A door in a robot's white side panel hides four of the panel's five screws, comes off by hand without tools, and holds a sensor that watches for stairs. Measured from the steel wall's outer face behind it (x outward), a cross line on the chassis (y rearward) and the floor (z up), the panel's rounded opening spans about y −86 to 233 and z 157 to 436, with a ledge 2.7 mm below the panel's curved face, which stands about 43 mm from the wall at y 72, 37 mm in front and 35 mm behind; the wall is solid steel round the spots (62, 372), (185, 300) and (126, 212) in y and z. The sensor, 21.6 × 19.6 × 3.5 mm with a 10 × 4.8 mm plug socket at its back, sits at x 25, y −38, z 204 and looks outward and 22 degrees down; 1,500 are needed a year.

The door is a visible, curved cover that must match its panel, so it is moulded in white ABS. Its 2.5 mm wall lies in the 2.7 mm deep ledge with 0.2 mm to spare behind it, so the faces are flush, and its edge leaves a gap of about 1 mm all round.

Magnets replace screws. Three cups stand in from the skin to the solid spots of the steel wall, and each holds a 10 × 3 mm magnet. The cups end 0.3 mm short of the wall, so the magnets touch it and not the plastic. Behind each magnet the cup is hollow, which keeps thick plastic, and with it sink marks, off the outer face. A 2.5 mm wall hides a root of about 1.5 mm. So the cups are only 11.8 mm across at the magnet, and are hollowed at the magnet's full 10.1 mm to 2.5 mm under the face. With 0.5 degrees of draft on both, the cup's wall grows from 0.8 mm at the magnet to about 1.5 mm at its root. A 9 mm hollow in a 13.4 mm cup would stop the magnet by its own step, but would leave 3 mm at the root; here three small ribs in the hollow stop the magnet instead.

The sensor sits at the bottom of a pocket whose floor is tilted 22 degrees down. The pocket widens outward, which clears the sensor's view and lets the mould draw. A 14 × 9 mm hole in its floor passes the plug socket.

The door's edge is flush, a 1 mm gap admits no fingertip, and all the pocket's walls slope outward, so these alone give a hand nothing to pull on. A finger hole of about 25 × 16 mm therefore goes through the pocket's sloping rear wall, with its long side next to the skin. There the skin stands some 40 mm off the steel, so that a fingertip hooks behind it and pulls the magnets off. The slope lets the two mould halves form that hole without a slide.

CAD program (CadQuery, mm):

```python
"""Left side door. x runs from the robot's middle, so the steel wall's outer face lies at x = 228; y and z are the brief's."""

from math import cos, radians, sin, tan
import cadquery as cq

X, Z = cq.Vector(1, 0, 0), cq.Vector(0, 0, 1)


def cone(d, at, length, draft):
    """A rod along x that widens along its length by the draft angle, or narrows if that is negative."""
    return cq.Solid.makeCone(d / 2, d / 2 + length * tan(radians(draft)), length, cq.Vector(at), X)


def outline(corners):
    """A closed wire through (u, v) or (u, v, corner radius)."""
    points, turns = [cq.Vector(c[0], c[1]) for c in corners], []
    for k, (p, c) in enumerate(zip(points, corners)):
        if len(c) < 3 or not c[2]:
            turns.append((p, None, p))
            continue
        a, b = (points[k - 1] - p).normalized(), (points[(k + 1) % len(points)] - p).normalized()
        half = a.getAngle(b) / 2
        run = c[2] / tan(half)
        turns.append((p + a * run, p + (a + b).normalized() * (c[2] / sin(half) - c[2]), p + b * run))
    edges = []
    for (start, middle, end), (following, _, _) in zip(turns, turns[1:] + turns[:1]):
        if middle is not None:
            edges.append(cq.Edge.makeThreePointArc(start, middle, end))
        if (following - end).Length > 1e-6:
            edges.append(cq.Edge.makeLine(end, following))
    return cq.Wire.assembleEdges(edges)


def oblong(w, h, r=0, u=0, v=0):
    return [(u + a * w / 2, v + b * h / 2, r) for a, b in ((-1, -1), (1, -1), (1, 1), (-1, 1))]


def blend(*sections):
    """A ruled solid through (plane, corners) sections."""
    return cq.Solid.makeLoft([outline(corners).moved(cq.Location(plane)) for plane, corners in sections], True)


def facing(at, yaw=0, tilt=0):
    """A plane that looks forward, turned toward +x by yaw and upward by tilt; v points up."""
    way = cq.Vector(sin(radians(yaw)), -cos(radians(yaw)), 0)
    return cq.Plane(at, Z.cross(way), way * cos(radians(tilt)) + Z * sin(radians(tilt)))


def rooted(core, feature, root, radius):
    """Cuts a cup out of the core's form, and rounds its root, the edge nearest to the given point."""
    return core.cut(feature).edges(cq.selectors.NearestToPointSelector(root)).fillet(radius)


GAP = 0.5  # half the gap between two panels
CUP_DRAFT = 0.5  # of the magnets' cups, whose roots must stay slim
SKIRT_Z = 36
CREASE_Z = 428
SEAM_Y = 72  # the seam: the robot's widest line
LEAN = 0.02  # the sides close in by this share toward both ends, for draft
REAR_FULLNESS = 5.2
BODY_ROWS = [(30, -282, 269, 3.5, 323), (130, -279, 266, 3.25, 324), (230, -271, 263, 3, 325), (330, -257, 260, 2.77, 323), (CREASE_Z, -238, 258, 2.53, 319)]
WHITE = 10
DOOR = [(-60, 157), (-81, 165), (-86, 179), (-79, 198), (-66, 226), (-46, 279), (-28, 332), (-13, 371), (7, 397), (36, 412), (86, 425), (147, 434), (180, 436), (204, 428), (221, 403), (231, 358), (233, 297), (224, 243), (203, 201), (166, 173), (122, 160), (70, 157), (3, 157)]
DOOR_WALL = 2.5


def row_at(z):
    """Front y, half width, fullness and rear y at any height up to the crease."""
    weights = [1.0] * len(BODY_ROWS)
    for k, row in enumerate(BODY_ROWS):
        for other in BODY_ROWS:
            weights[k] *= 1 if other is row else (z - other[0]) / (row[0] - other[0])
    return [sum(w * row[i] for w, row in zip(weights, BODY_ROWS)) for i in (1, 2, 3, 4)]


def ring_point(z, bearing, out=0):
    """The skin at a bearing: 0 at the nose, 90 at the left seam, 180 at the tail; out moves it outward."""
    front, half, fullness, rear = row_at(z)
    u, v = sin(radians(bearing)), cos(radians(bearing))
    power, reach = (fullness, SEAM_Y - front) if v > 0 else (REAR_FULLNESS, rear - SEAM_Y)
    size = (abs(u) ** power + abs(v) ** power) ** (-1 / power)
    return cq.Vector((half + out) * size * u * (1 - LEAN * size * abs(v)), SEAM_Y - (reach + out) * size * v, z)


def side_x(y, z, out=0):
    low, high = 0, 180
    for _ in range(30):
        middle = (low + high) / 2
        low, high = (middle, high) if ring_point(z, middle, out).y < y else (low, middle)
    return ring_point(z, low, out).x


def side_skin(out):
    """The smooth white skin between two bearings, closed through the body."""
    sections = []
    for z in range(SKIRT_Z - 8, 481, 113):
        ring = [ring_point(min(z, CREASE_Z), bearing, out) for bearing in range(42, 147, 8)]
        points = [cq.Vector(p.x, p.y, z) for p in ring]
        skin = cq.Edge.makeSpline(points, parameters=list(range(len(points))), scale=False)
        sections.append(cq.Wire.assembleEdges([skin, cq.Edge.makeLine(points[-1], points[0])]))
    return cq.Workplane(obj=cq.Solid.makeLoft(sections))


def grown(corners, by):
    """An anticlockwise outline moved outward."""
    points, result = [cq.Vector(c[0], c[1]) for c in corners], []
    for k, (p, c) in enumerate(zip(points, corners)):
        a, b = (p - points[k - 1]).normalized().cross(Z), (points[(k + 1) % len(points)] - p).normalized().cross(Z)
        q = p + (a + b) * (by / (1 + a.dot(b)))
        result.append((q.x, q.y, max(c[2] + by * (1 if a.cross(b).z > 0 else -1), 0.3)) if len(c) > 2 and c[2] else (q.x, q.y))
    return result


def funnel(mouth, floor, wall=0):
    """A pocket from a (plane, corners) mouth down to its floor, or with wall, the cup that lines it."""
    if not wall:
        return blend(mouth, floor)
    return blend(*((cq.Plane(plane.origin - X * (0.8 * wall * depth), plane.xDir, plane.zDir), grown(corners, 0.85 * wall)) for depth, (plane, corners) in ((0.5, mouth), (1.2, floor))))


LEAD_HOLE = (14, 9)  # the sensor's own socket, a 4-way JST PH, stands in it


def lead_hole(at):
    return blend(*((cq.Plane(at + X * depth, Z.cross(X), X), grown(oblong(*LEAD_HOLE, 2), depth / 50)) for depth in (-8, 5)))


SIDE_X = 228  # outer face of the steel side plates
PANEL_PART_X = 215
DOOR_MAGNETS = [(SIDE_X, y, z) for y, z in ((62, 372), (185, 300), (126, 212))]
MAGNET_D, MAGNET_H = 10, 3
CUP_D = 11.8  # at the magnet; the cup's wall is then about 1.5 mm thick at its root, which the skin hides
DOOR_MOUTH = (facing((272, -26, 190), 85, 2), [(-66, -29, 13), (64, -29, 13), (22, 30, 40), (-30, 36, 12)])
DOOR_FLOOR = (facing((253, -38, 204), 85, -22), oblong(23, 21, 1.5))
FINGER_HOLE = [(0, 175, 5), (14, 183.5, 5), (1, 205, 5), (-13, 196.5, 5)]  # (y, z); its long side follows the pocket's rear edge


def finger_hole():
    """Goes through the pocket's rear wall, and widens outward for draft."""
    return blend((cq.Plane.named("YZ", (245, 0, 0)), grown(FINGER_HOLE, -0.5)), (cq.Plane.named("YZ", (275, 0, 0)), FINGER_HOLE))


def magnet_ribs(at):
    """Three ribs in a cup's hollow, on which the magnet stops; they thicken toward the skin, for draft."""
    ways = [cq.Vector(0, cos(radians(turn)), sin(radians(turn))) for turn in (90, 210, 330)]
    return [blend(*((cq.Plane(cq.Vector(at) + X * depth, way, X), oblong(1.2 + k, 0.8 + k, 0, 5)) for depth, k in ((MAGNET_H, 0), (48, 0.4)))) for way in ways]


def door_outside():
    blank = (
        cq.Workplane("YZ", origin=(PANEL_PART_X, 0, 0))
        .spline(grown(DOOR[::-1], -GAP), periodic=True, makeWire=True)
        .extrude(300 - PANEL_PART_X)
    )
    return (
        side_skin(WHITE)
        .intersect(blank)
        .cut(funnel(DOOR_MOUTH, DOOR_FLOOR))
        .cut(lead_hole(DOOR_FLOOR[0].origin))
        .cut(finger_hole())
    )


def door_inside():
    out = WHITE - DOOR_WALL
    core = side_skin(out)
    # the pocket's root is picked at the middle of its long lower edge
    core = rooted(core, funnel(DOOR_MOUTH, DOOR_FLOOR, DOOR_WALL), (269, -28, 163), DOOR_WALL / 2)
    for at in DOOR_MAGNETS:
        root = (side_x(*at[1:], out), *at[1:])
        core = rooted(core, cone(CUP_D, cq.Vector(at) + X * 0.3, 55, CUP_DRAFT), root, DOOR_WALL / 4)
    for at in DOOR_MAGNETS:
        core = core.union(cone(MAGNET_D + 0.15, at, side_x(*at[1:], out) - SIDE_X, -CUP_DRAFT))  # 10.1 at the magnet's back
    for at in DOOR_MAGNETS:
        for rib in magnet_ribs(at):
            core = core.cut(rib)
    return core


def make_left_side_door():
    """A moulded piece is what lies between the cavity's form and the core's."""
    return door_outside().cut(door_inside())


result = make_left_side_door()
```
